- One of two side walls of a housing that carries a tilting gripper and its air cylinder.
- Datum: tilt pin's axis; x backward, z up.
- Pins: tilt pin, 35 mm, at (0, 0); cylinder's anchor pin, 20 mm, at (347, 475).
- The gripper's lever pin has 40 mm washers and is fitted from the side at (151, 52).
- A mounting plate rests on the wall at z = 322, x = -10 to 140. A roof lies under z = 519, x = 260 to 467.
- Upright, the gripper's stop block comes to x = -70 at z = 116 and presses with up to 5 kN.
- Flat, the gripper stays below z = -70 in the wall's plane.
- The cylinder, 133 mm thick, lies between walls 136 mm apart and pushes with 9.8 kN. The gripper holds 200 kg.
- A sheet cover lies outside.
- 300 a year.

Both ends of the cylinder's force path lie in this wall, so a single plate joins anchor pin and tilt pin. It is structural steel S355, 7.94 mm thick and laser-cut. At the anchor, half of 9.8 kN on 20 x 7.94 mm gives a bearing stress of 31 MPa.

The outline follows the neighbours. A flat shoulder carries the mounting plate, and the upper part leans back with the cylinder to the roof. A rounded nose reaches x = -70, where it meets the stop block. The lower edge is 53 mm under the tilt pin, 17 mm above the gripper.

A window 80 mm wide lets the lever pin and its washers in from the side. Four M6 threads hold the cover. The pin holes are finished in line through both walls after welding, since the pins must run true across the housing.

The model, in build123d:

```python
"""Tilt side, drawn flat: x runs backward and y up. The tilt pin's axis is at TILT_PIVOT, not at the origin."""

import math
from build123d import *

T8 = 7.94
T13 = 12.7
T16 = 15.88
LEAD_IN = 0.8  # chamfer at the mouth of a bored pin hole
PIN_FIT = 35.05
SMALL_PIN_D = 20
LEG_X = -220
LEG_Z = -948
LEG_FLANGE = 150
TILT_PIVOT = (-285, -1299)
TILT_ANCHOR = (62, -824)
TILT_LEVER = 160
TILT_LEVER_ANGLE = 19
TILT_TOP, TILT_BOTTOM, TILT_BACK_TOP, TILT_BACK_BOTTOM, TILT_BROW = -780, -1352, 192, 35, -25
TILT_SHOULDER = LEG_Z - T13 - T16
TILT_COVER_SCREWS = [(20, -1005), (-70, -1180), (125, -808), (-185, -1330)]
GRIP_PIVOT = (155, 283)
SPIDER_TOP = 188
TILT_STOP = (60, 20, 25)
UP, DOWN, FRONT, REAR, NEAR, FAR = (Vector(v) for v in ((0, 0, 1), (0, 0, -1), (-1, 0, 0), (1, 0, 0), (0, -1, 0), (0, 1, 0)))


def polar(r, angle, z=0):
    return Vector(r * math.cos(math.radians(angle)), r * math.sin(math.radians(angle)), z)


def level(points, z):
    return [Vector(x, y, z) for x, y in points]


def slope(a, b):
    """Angle from a to b in a side view."""
    d = Vector(b) - Vector(a)
    return math.degrees(math.atan2(d.Y, d.X))


def span(a, b):
    return (Vector(b) - Vector(a)).length


def lever_tip(tilt):
    return Vector(TILT_PIVOT) + polar(TILT_LEVER, TILT_LEVER_ANGLE - tilt)


def around(*rounds):
    """A sketch drawn anticlockwise round circles (x, y, r): r = 0 is a sharp corner, r < 0 a hollow."""
    rounds = [(Vector(x, y), r) for x, y, r in rounds]
    normals = [slope(a, b) - math.degrees(math.acos((ra - rb) / span(a, b))) for (a, ra), (b, rb) in zip(rounds, rounds[1:] + rounds[:1])]
    with BuildSketch() as sketch:
        with BuildLine():
            for k, (centre, r) in enumerate(rounds):
                last, (following, rf) = normals[k - 1], rounds[(k + 1) % len(rounds)]
                turn = (normals[k] - last) % 360 if r > 0 else -((last - normals[k]) % 360)
                if r:
                    ThreePointArc(*[centre + polar(r, last + turn * f) for f in (0, 0.5, 1)])
                Line(centre + polar(r, normals[k]), following + polar(rf, normals[k]))
        make_face()
    return sketch.sketch


def half_section(*corners):
    """Half of a turned piece through corners (diameter, z); (diameter, z, c) chamfers that corner."""
    points, path = [Vector(c[0] / 2, c[1]) for c in corners], []
    for k, corner in enumerate(corners):
        beside = (points[k - 1], points[(k + 1) % len(points)])
        path += [points[k] + (p - points[k]).normalized() * corner[2] for p in beside] if len(corner) > 2 else [points[k]]
    with BuildSketch(Plane.XZ) as sketch:
        Polygon(*path, align=None)
    return sketch.sketch


def at(point, way=UP, x_dir=None):
    """A place whose z axis points that way."""
    return Plane(Vector(point), x_dir or (REAR if abs(way.X) < 0.9 else FAR).cross(way).cross(-way), way).location


def hole(spots, d, depth, way=DOWN, point=False):
    """Holes from the spots along way; with point, they end in the drill's cone."""
    tip = d / 2 / math.tan(math.radians(59)) if point else 0
    with Locations(*[at(spot, -way) for spot in spots]):
        add(Solid.revolve(half_section((0, 0), (d, 0), (d, -depth), (0, -depth - tip)).face(), 360, Axis.Z), mode=Mode.SUBTRACT)


def pin_hole(spots, d, depth, way=DOWN):
    """Bored through, with a lead-in at the mouth."""
    with Locations(*[at(spot, -way) for spot in spots]):
        add(Solid.revolve(half_section((0, 0), (d + 2 * LEAD_IN, 0), (d, -LEAD_IN), (d, -depth), (0, -depth)).face(), 360, Axis.Z), mode=Mode.SUBTRACT)


(px, pz), front, rear = TILT_PIVOT, LEG_X - LEG_FLANGE / 2, LEG_X + LEG_FLANGE / 2
nose = px - (GRIP_PIVOT[1] - SPIDER_TOP - TILT_STOP[2])  # meets the gripper's stop when it stands upright
with BuildPart() as part:
    extrude(around((px + 35, TILT_BOTTOM, 0), (TILT_BACK_BOTTOM, TILT_BOTTOM, 0), (TILT_BACK_TOP, TILT_TOP, 0), (TILT_BROW, TILT_TOP, 0), (-85, -892, 0), (rear, TILT_SHOULDER, 0),
                   (front, TILT_SHOULDER, 0), (front + 10, -1140, 0), (nose + 10, pz + 116, 10), (px - 22, pz + 66, -12), (px, pz, 38)), T8, UP)
    tip = lever_tip(0)
    extrude(around((tip.X, tip.Y, 40), (tip.X + 55, tip.Y - 20, 40)), T8, UP, mode=Mode.SUBTRACT)  # reaches the lever pin
    pin_hole(level([TILT_PIVOT], T8), PIN_FIT, T8)
    hole(level([TILT_ANCHOR], T8), SMALL_PIN_D, T8)
    hole(level(TILT_COVER_SCREWS, T8), 6, T8)

result = part.part
```
